Behind a toy robot's dark visor, two glowing eyes should appear and nothing else of the inside. Please design the piece that shapes them.

It sits on the back of a flat frame round the visor's window. The window is 31 mm wide and 16.5 high, with its middle 0.15 mm below the eyes' level. The room for you there is 33.2 × 18.5 mm with 3.3 mm corners, centred on the eyes' level. Two flat-top LEDs of 3 mm, 120° wide, point at it from behind, 14.4 mm apart on that level; their tips end 1.9 mm from your rear face. A milky film 0.2 mm thick will be stuck on that face.

There is no load beyond handling. Light must not leak round the edge. The toy sells 200,000 a year and has one of these.

The piece only has to block light and lie flat, so I cut it from black PET film, 0.3 mm thick, in one stroke of a steel-rule die. A moulding would need a dearer tool and gain nothing.

The outline is 32.8 × 18.1 mm with 2.9 mm corners. That leaves 0.2 mm all round in the room given, and overlaps the window by at least 0.6 mm on every side, which closes the edge to light and gives the adhesive a land.

The eyes are two slots with round ends, 7.5 mm wide and 6 high, 14.4 mm apart, so each is centred on its LED. The milky film lies 1.7 mm from the LED's tip. There the beam is 3 + 2 × 1.7 × tan 60° = 8.9 mm across, wider than the eye, so the eye lights to its ends. The shape is symmetrical and can't be stuck on the wrong way round.

The model, in FreeCAD:

```python
"""Eye mask. Black film with two eyes, stuck on the hood behind the lens"""

import FreeCAD as App
import Part
from FreeCAD import Vector

SIDES = (1, -1)
VISOR_W, VISOR_TOP, VISOR_BOTTOM, VISOR_R = 34.4, 14.8, -3.9, 2.9  # at its corners
FRAME_W = 2.1
HOOD_T = 1.3
EYE_X = 7.2
EYE_W = 7.5
EYE_H = 6
MASK_T = 0.3
MASK_SIZE = (VISOR_W + 2 * (HOOD_T - FRAME_W), VISOR_TOP - VISOR_BOTTOM + 2 * (HOOD_T - FRAME_W) + 1, VISOR_R)


def slot(x, width, height):
    """Face of a slot along x, centred on (x, 0)"""
    r = height / 2
    c = width / 2 - r
    edges = [
        Part.LineSegment(Vector(x - c, -r, 0), Vector(x + c, -r, 0)).toShape(),
        Part.Arc(Vector(x + c, -r, 0), Vector(x + c + r, 0, 0), Vector(x + c, r, 0)).toShape(),
        Part.LineSegment(Vector(x + c, r, 0), Vector(x - c, r, 0)).toShape(),
        Part.Arc(Vector(x - c, r, 0), Vector(x - c - r, 0, 0), Vector(x - c, -r, 0)).toShape(),
    ]
    return Part.Face(Part.Wire(edges))


width, height, radius = MASK_SIZE
mask = Part.makeBox(width, height, MASK_T, Vector(-width / 2, -height / 2, 0))
mask = mask.makeFillet(radius, [e for e in mask.Edges if e.BoundBox.ZLength > MASK_T / 2])
eyes = [slot(s * EYE_X, EYE_W, EYE_H).extrude(Vector(0, 0, MASK_T)) for s in SIDES]
mask = mask.cut(eyes)

result = mask
Part.show(result)
```
